The moving core of a linear motor is a stack 47 mm wide, built from this sheet. Its teeth point down at magnets of alternating polarity, pitch 16 mm, which it passes at up to 4 m/s. Datum: the sheet's middle, and the tooth tips' level.
- Nine coils at a pitch of 17.78 push on from below. Each is 17.4 wide and 27.7 high with its insulation, with a bore 8.3 wide, and must stay above the tips.
- Three steel bars slide in across the stack's back at −75, 0 and 75, flush with it: foot 14 wide and 4 high, neck 10 wide, 8.2 high in all. They carry 500 N each, pulling upward.
- Two M4 bolts clamp the stack, one near each end; an M4 earth screw enters one end from the side.
- Room: 190 long, 43 high.
- Jerks from the core's ends as it passes the magnets should be small.
- 184,000 a year.

One electrical period is 32 mm, so 4 m/s means 125 Hz, for which 0.5 mm electrical steel is thin enough. At this number a progressive die pays.

The outline is a comb, 185 x 42.1. Its teeth are 8 wide, for 0.15 of play a side in the coil's bore, and have no shoes, or the coils couldn't be pushed on. Slots 29.5 deep take the 27.7 of coil and leave its lower edge nearly 2 above the tips.

The yoke is 12.6 high. T-slots, 10.2 wide at the neck and 14.6 at the foot, take the bars and leave 4.1 of yoke below; their lips, 4.2 thick, carry the pull.

A wider tooth closes each end. Its tip starts 1.5 higher and curves up by another 3.5, so the core leaves each magnet gradually. The yoke above these teeth holds the 4.3 holes for the bolts, and one of the two teeth a 3.4 hole to be tapped for the earth screw.

CAD program (CadQuery, mm):

```python
"""Lamination."""

import math
import cadquery as cq

LAND_SKIN = 1.8
POLE_PITCH = 16
BOX_H = 42
BOX_GAP = 2.4  # between the magnet track and the sensor box that travels with the core, its top level with that of the resin over the core
AIR_GAP = 0.5
FORCER_H = BOX_H + BOX_GAP - AIR_GAP
MOUNT_PITCH = 75
CORE_L = 185
CORE_H = FORCER_H - LAND_SKIN
SHEET_T = 0.5
SHEET_R = 0.3
TEETH, POLES_SPANNED = 9, 10
TOOTH_PITCH = POLES_SPANNED * POLE_PITCH / TEETH
TOOTH_W, SLOT_DEPTH, END_SLOT = 8, 29.5, 5
TIP_LIFT, TIP_RISE, TIP_RUN, TIP_R = 1.5, 3.5, 6.5, 16  # curved end teeth against cogging
BAR_W = 14
BAR_H = 8.2
BAR_NECK = 10
BAR_FOOT = 4
BAR_NECK_PLAY, BAR_FOOT_PLAY = 0.1, 0.3
TIE_HOLE = 4.3
TIE_Y = 86.5
TIE_Z = 32
TOOTH_Y = [(k - (TEETH - 1) / 2) * TOOTH_PITCH for k in range(TEETH)]
EARTH_HOLE = 3.4
EARTH_Y = TIE_Y
EARTH_Z = 23
END_TOOTH = TOOTH_Y[-1] + TOOTH_W / 2 + END_SLOT
BAR_Y = [-MOUNT_PITCH, 0, MOUNT_PITCH]
SLOT_EDGES = [-END_TOOTH, *(y + side * TOOTH_W / 2 for y in TOOTH_Y for side in (-1, 1)), END_TOOTH]
SLOTS = list(zip(SLOT_EDGES[::2], SLOT_EDGES[1::2]))


def comb():
    """The core's outline: yoke, nine straight teeth and two curved end teeth. X is the travel, Y is up."""
    knee, end = CORE_L / 2 - TIP_RUN, CORE_L / 2
    right_side = [(END_TOOTH, 0), (END_TOOTH, TIP_LIFT), (knee, TIP_LIFT), (end, TIP_LIFT + TIP_RISE), (end, CORE_H)]
    left_side = [(-x, y) for x, y in reversed(right_side)]
    core = cq.Workplane("XY").polyline(right_side + left_side).close().extrude(SHEET_T)
    for left, right in SLOTS:
        slot = cq.Workplane("XY").box(right - left, SLOT_DEPTH, SHEET_T, centered=False)
        core = core.cut(slot.translate((left, 0, 0)))
    core = core.edges("|Z").filter(lambda e: math.isclose(abs(e.Center().x), knee, abs_tol=1e-5)).fillet(TIP_R)
    return core.edges("|Z").filter(lambda e: math.isclose(e.Center().y, SLOT_DEPTH, abs_tol=1e-5)).fillet(SHEET_R)


# T-slots for the thread bars
foot_top = CORE_H - BAR_H + BAR_FOOT
foot_h = BAR_FOOT + BAR_FOOT_PLAY
necks = (
    cq.Workplane("XY")
    .pushPoints([(y, CORE_H - BAR_H / 2) for y in BAR_Y])
    .rect(BAR_NECK + 2 * BAR_NECK_PLAY, BAR_H)
    .extrude(SHEET_T)
)
feet = (
    cq.Workplane("XY")
    .pushPoints([(y, foot_top - foot_h / 2) for y in BAR_Y])
    .rect(BAR_W + 2 * BAR_FOOT_PLAY, foot_h)
    .extrude(SHEET_T)
)

sheet = comb().cut(necks).cut(feet)
sheet = sheet.edges("|Z").filter(lambda e: TIE_Z < e.Center().y < CORE_H - SHEET_R).fillet(SHEET_R)

ties = cq.Workplane("XY").pushPoints([(-TIE_Y, TIE_Z), (TIE_Y, TIE_Z)]).circle(TIE_HOLE / 2).extrude(SHEET_T)
earth = cq.Workplane("XY").center(EARTH_Y, EARTH_Z).circle(EARTH_HOLE / 2).extrude(SHEET_T)

result = sheet.cut(ties).cut(earth)
```
